Join a ball nut to the plate that it drives. There are two per stage, so 600 a year. Datum: the screw's axis, and a point on it midway between the plate's fixing screws.

- Nut: 28 mm body, flange seat 20 mm behind the datum, six M5 screws on a 38 mm circle at 0, 45, 135, 180, 225 and 315 degrees from the horizontal. They reach 10 mm past the seat.
- Driven plate: underside 20 mm above the axis, less a shim of 0.3 to 0.7 mm. M5 screws come down 24 mm apart along the axis and 40 mm across, and reach 9 mm below the shim.
- A rib under that plate begins 27 mm to one side of the axis.
- Bed: 30 mm below the axis. A slot in it, 21 mm wide at its narrowest and 6 mm deep, is centred 9 mm behind the datum at mid-travel. This part must end the travel there. On one slide a rubber ring with a 19.4 mm bore has to stretch onto it.

Thrust peaks at 1,357 N. Chips may reach it.

Nut and stop go into one block of 6061-T6, sawn from flat bar and milled from both ends, the top and the underside.

It is 52 mm wide, which leaves 1 mm to the rib, and 40 mm long. The top is 19.5 mm above the axis, for the middle shim. The underside stays 1 mm above the bed.

A 28 H7 bore runs right through and centres the nut. Six M5 threads, 12 mm deep, take its flange, and four, 11 mm deep, take the driven plate. The two sets pass each other with about 1.6 mm of metal between them.

Below, a round boss, 20 mm across and 6 long, reaches 5 mm into the slot. It has 0.5 mm of room on each side in the narrow slot, and the rubber ring grips it with 0.6 mm of stretch. The lower corners are cut back 8 mm.

CAD program (build123d, mm):

```python
"""Nut housing. The origin is the datum; z runs forward along the screw, and y up to the driven plate."""

import math
from build123d import *

def grid(dx, dy, x=0, y=0):
    """The four corners of a rectangle dx by dy about (x, y)."""
    return [(x + i * dx / 2, y + j * dy / 2) for i, j in ((-1, -1), (1, -1), (1, 1), (-1, 1))]


def polar(radius, angle):
    return radius * math.cos(math.radians(angle)), radius * math.sin(math.radians(angle))


EDGE = 0.5  # chamfer round both ends and the boss, and lead-in of the bore
CORNER = 1  # radius of the outline's corners
LEAD_IN = 0.3  # chamfer of a reamed hole, unless another is given
PITCH = {3: 0.5, 4: 0.7, 5: 0.8, 6: 1, 8: 1.25}  # ISO coarse threads
RUN_OUT = 3  # pitches of core hole under a blind thread
AXIS_H = 30  # screw axis above the bed
BLOCK_H = 30
RISER_H = 20
DECK = RISER_H + BLOCK_H  # underside of the driven plate above the bed
NUT_D = 28
NUT_BOLTS = [polar(38 / 2, a) for a in (0, 45, 135, 180, 225, 315)]
HOUSING_W, HOUSING_L, HOUSING_CHAMFER = 52, 40, 8
SHIM_T = 0.5
HOUSING_UP, HOUSING_DOWN = DECK - AXIS_H - SHIM_T, AXIS_H - 1
HOUSING_ALONG, HOUSING_ACROSS = 24, 40
HOUSING_SCREWS = grid(HOUSING_ALONG, HOUSING_ACROSS)
HOUSING_THREAD, NUT_THREAD = 11, 12
STOP_D, STOP_H, STOP_AT = 20, 6, -9
HIGH = (Align.CENTER, Align.CENTER, Align.MAX)


def on(face, spots):
    return Locations(*[face.location * Pos(x, y) for x, y in spots])


def lower(z):
    """A face at z that looks toward -z. Its y runs against the piece's."""
    return Plane((0, 0, z), x_dir=(1, 0, 0), z_dir=(0, 0, -1))


def tapped(face, spots, size, depth=None):
    with on(face, spots):
        Hole(size / 2, depth)
        if depth:
            Hole((size - PITCH[size]) / 2, depth + RUN_OUT * PITCH[size])


def reamed(face, spots, d, depth=None, lead=LEAD_IN):
    with on(face, spots):
        Hole(d / 2, depth)
        Cone(d / 2, d / 2 + lead, lead, align=HIGH, mode=Mode.SUBTRACT)


HOUSING_SIDE = [(HOUSING_W / 2, HOUSING_UP), (HOUSING_W / 2, HOUSING_CHAMFER - HOUSING_DOWN),
                (HOUSING_W / 2 - HOUSING_CHAMFER - STOP_H, -HOUSING_DOWN - STOP_H)]
HOUSING_OUTLINE = HOUSING_SIDE + [(-x, y) for x, y in reversed(HOUSING_SIDE)]

top = Plane((0, HOUSING_UP, 0), x_dir=(0, 0, 1), z_dir=(0, 1, 0))
underside = Plane((0, -HOUSING_DOWN, 0), x_dir=(1, 0, 0), z_dir=(0, -1, 0))
with BuildPart() as housing:
    with BuildSketch() as outline:
        Polygon(*reversed(HOUSING_OUTLINE), align=None)
        fillet(outline.vertices(), CORNER)
    extrude(amount=HOUSING_L / 2, both=True)
    levels = housing.edges().group_by(Axis.Z)
    chamfer(levels[0] + levels[-1], EDGE)
    reamed(lower(-HOUSING_L / 2), [(0, 0)], NUT_D, lead=EDGE)  # H7 for the DIN 69051 nut
    tapped(lower(-HOUSING_L / 2), NUT_BOLTS, 5, NUT_THREAD)
    tapped(top, HOUSING_SCREWS, 5, HOUSING_THREAD)
    with BuildSketch(underside):
        Rectangle(HOUSING_W, HOUSING_L)
        with Locations((0, STOP_AT)):
            Circle(STOP_D / 2, mode=Mode.SUBTRACT)
    extrude(amount=STOP_H, mode=Mode.SUBTRACT)
    chamfer(housing.edges().group_by(Axis.Y)[0], EDGE)

result = housing.part
```
